The tube of a swinging arm is too thin to hold its pivot pin. This piece strengthens its top. Datum: pivot axis, with x along the arm and z from the tube's top face.

- Tube: 150 mm wide, 6 mm wall, 15 mm corner radius, starting at x = −75.
- Pin: 60 mm, close fit, in line with a matching bore under the tube.
- The stretched arm tilts the pin with 2.5 kN m. The two bores lie about 220 mm apart.
- A brake ring, 71 to 120 mm across and 8 mm thick, rubs on this piece. A fixed plate hangs at z = 30, and the ring needs 2 mm of air under it.
- A cable coupler screws in at (190, −40): stud M16 × 1.5, 16 mm long.
- Oil mist; 20 a year.

Headroom fixes the thickness: 30 less 8 for the ring and 2 of air leaves 20 mm. The tilt brings 2,500 / 0.22 = 11.4 kN to the bore, or about 10 MPa between pin and plate. In the bare 6 mm wall it would be over 30 MPa, on a joint that must stay tight.

The plate is 120 mm wide. That matches both the flat between the tube's corner radii and the outside of the brake ring. It starts flush with the tube and ends at x = 310, well past the coupler, whose stud gets full thread in 20 mm of steel.

S235 welds to the tube without fuss. The outline is laser-cut from 22 mm plate, which leaves 2 mm to machine. After welding the top is faced to 20 mm for the ring, its edges are broken, and the 60 mm bore is cut in line with the lower one, since weld shrinkage would spoil any earlier alignment.

The model, in build123d:

```python
"""Upper doubler."""

import math
from typing import NamedTuple
from build123d import *

PIN_D = 60
LINK_TAIL = 75
DOUBLER_T, DOUBLER_W, DOUBLER_END = 20, 120, 310
CORD_AT = (190, -40)
PITCH = {3: 0.5, 4: 0.7, 5: 0.8, 6: 1, 8: 1.25, 10: 1.5, 12: 1.75, 16: 2, 20: 2.5}
LEAD_IN = 0.8
EDGE_BREAK = 0.5  # on the cut edges that a hand meets
UP = (0, 0, 1)
DOWN = (0, 0, -1)
HANGING = (Align.CENTER, Align.CENTER, Align.MAX)


class Holes(NamedTuple):
    """Like holes that go in from their mouths along one way."""
    kind: str
    mouths: list
    way: tuple
    d: float
    depth: float
    blind: bool = False
    pitch: float = 0
    counterbore: tuple = (0, 0)
    countersink: float = 0


def tapped(m, mouths, way, depth, blind=True, pitch=0):
    return Holes("tapped", mouths, way, m, depth, blind, pitch or PITCH[m])


def bored(d, mouths, way, depth, blind=False):
    return Holes("bored", mouths, way, d, depth, blind, countersink=d + 2 * LEAD_IN)


def facing(point, way):
    """A place at point whose -Z runs along way, as the shank of a screw does."""
    return Location(Plane(point, z_dir=-Vector(way)))


def drill(*patterns):
    """Cuts patterns of holes in the piece that is being built."""
    for holes in patterns:
        core, deep = holes.d - holes.pitch, holes.depth + 3 * holes.pitch
        with Locations(*[facing(mouth, holes.way) for mouth in holes.mouths]):
            Cylinder(holes.d / 2, holes.depth, align=HANGING, mode=Mode.SUBTRACT)
            if holes.blind and holes.kind not in ("bored", "milled"):
                Cylinder(core / 2, deep, align=HANGING, mode=Mode.SUBTRACT)
                with Locations((0, 0, -deep)):
                    Cone(0, core / 2, core / 2 / math.tan(math.radians(70)), align=HANGING, mode=Mode.SUBTRACT)
            if holes.counterbore[0]:
                Cylinder(holes.counterbore[0] / 2, holes.counterbore[1], align=HANGING, mode=Mode.SUBTRACT)
            if holes.countersink:
                Cone(holes.d / 2, holes.countersink / 2, (holes.countersink - holes.d) / 2, align=HANGING, mode=Mode.SUBTRACT)


def break_edges(piece, *ways):
    """Chamfers the edges of the outermost faces that look these ways, on the piece that is being built."""
    rims = [edge for way in ways for edge in piece.faces().sort_by(Axis((0, 0, 0), way))[-1].edges()]
    chamfer([edge for edge in piece.edges() if edge in rims], EDGE_BREAK)


def doubler_outline(x0, x1):
    with BuildSketch() as outline:
        with Locations(((x0 + x1) / 2, 0)):
            Rectangle(x1 - x0, DOUBLER_W)
        fillet(outline.vertices().group_by(Axis.X)[-1], 8)
    return outline.sketch


DOUBLER_BORE = bored(PIN_D, [(0, 0, DOUBLER_T)], DOWN, DOUBLER_T)
DOUBLER_CORD_HOLE = tapped(16, [(*CORD_AT, DOUBLER_T)], DOWN, DOUBLER_T, blind=False, pitch=1.5)


def make_link_doubler(*holes):
    with BuildPart() as doubler:
        extrude(doubler_outline(-LINK_TAIL, DOUBLER_END), DOUBLER_T)
        break_edges(doubler, UP)
        drill(*holes)
    return doubler.part


result = make_link_doubler(DOUBLER_BORE, DOUBLER_CORD_HOLE)
```
